Needed: 50,000 wheels a year for the third stage of a servo's gearbox, where a jammed linkage puts 0.48 N m on the wheel. It sits against a shoulder on a hardened steel pinion; above that shoulder, the datum, the pinion's 11 teeth (module 0.5, shift +0.35) are cut down to 5.9 mm across and stand 2.75 mm high. The driver is a hardened pinion of 10 teeth, module 0.3, 20 degrees, shift +0.4, at a centre distance of 7.81 mm, with teeth from -0.4 to 2.75 mm. Case screws limit the radius to 6.8 mm, and a fixed face lies at 2.9 mm.

The small module and the high torque decide the material. The tooth force is 0.48 N m / 6.3 mm = 76 N. Over a 2.6 mm face that gives about 100 MPa, or some 300 MPa at the root with a form factor near 3. Brass would be at its yield, so the wheel is 16MnCr5, hobbed and then case-hardened 0.1 mm deep to stand up to the hard driver.

Forty-two teeth with a shift of -0.4 give a 12.96 mm tip circle, which passes the screws by 0.3 mm. The face of 2.6 mm leaves the pinion standing 0.15 mm above the wheel, so the pinion's end, not the rim, meets the fixed face.

The hole is broached to match the pinion's shortened teeth, and they carry the torque at about 10 MPa. It is only 0.01 mm tight, because a hardened rim has little give.

The part in build123d (millimetres):

```python
"""Third wheel."""

import math
from collections import namedtuple
from build123d import *

Gear = namedtuple("Gear", "module teeth shift backlash")
pressure_angle = 20
third_wheel = Gear(0.3, 42, -0.4, 0.04)
third_pinion = Gear(0.5, 11, 0.35, 0.01)
light_press = 0.01
third_face = 2.6
large_spigot = 5.9


def polar(radius, angle):
    return radius * math.cos(math.radians(angle)), radius * math.sin(math.radians(angle))


def tip_d(gear):
    return gear.module * (gear.teeth + 2 + 2 * gear.shift)


def root_d(gear):
    return gear.module * (gear.teeth - 2.5 + 2 * gear.shift)


def toothed(gear, outside=None):
    """Involute teeth with round roots and one tooth on +X; outside cuts them short."""
    angle, pitch = math.radians(pressure_angle), gear.module * gear.teeth / 2
    base, root, tip = pitch * math.cos(angle), root_d(gear) / 2, (outside or tip_d(gear)) / 2
    thickness = gear.module * (math.pi / 2 + 2 * gear.shift * math.tan(angle)) - gear.backlash

    def half_tooth(radius):
        roll = math.acos(min(1, base / radius))
        return math.degrees(thickness / (2 * pitch) + math.tan(angle) - angle - math.tan(roll) + roll)

    foot = root + 0.3 * gear.module
    radii, step, edges = [foot + (tip - foot) * k / 5 for k in range(6)], 360 / gear.teeth, []
    for middle in (k * step for k in range(gear.teeth)):
        rising = [Vector(polar(r, middle - half_tooth(r))) for r in radii]
        falling = [Vector(polar(r, middle + half_tooth(r))) for r in reversed(radii)]
        edges += [
            Edge.make_spline(rising),
            Edge.make_three_point_arc(rising[-1], polar(tip, middle), falling[0]),
            Edge.make_spline(falling),
            Edge.make_three_point_arc(falling[-1], polar(root, middle + step / 2), polar(foot, middle + step - half_tooth(foot))),
        ]
    return Face(Wire(edges))


def socket(gear, spigot, tight):
    """The hole in a wheel that takes its pinion's shortened teeth, tight on their tips."""
    return toothed(gear, spigot - tight)


with BuildPart() as wheel:
    extrude(toothed(third_wheel), third_face, dir=(0, 0, 1))
    extrude(socket(third_pinion, large_spigot, light_press), third_face, dir=(0, 0, 1), mode=Mode.SUBTRACT)

result = wheel.part
```
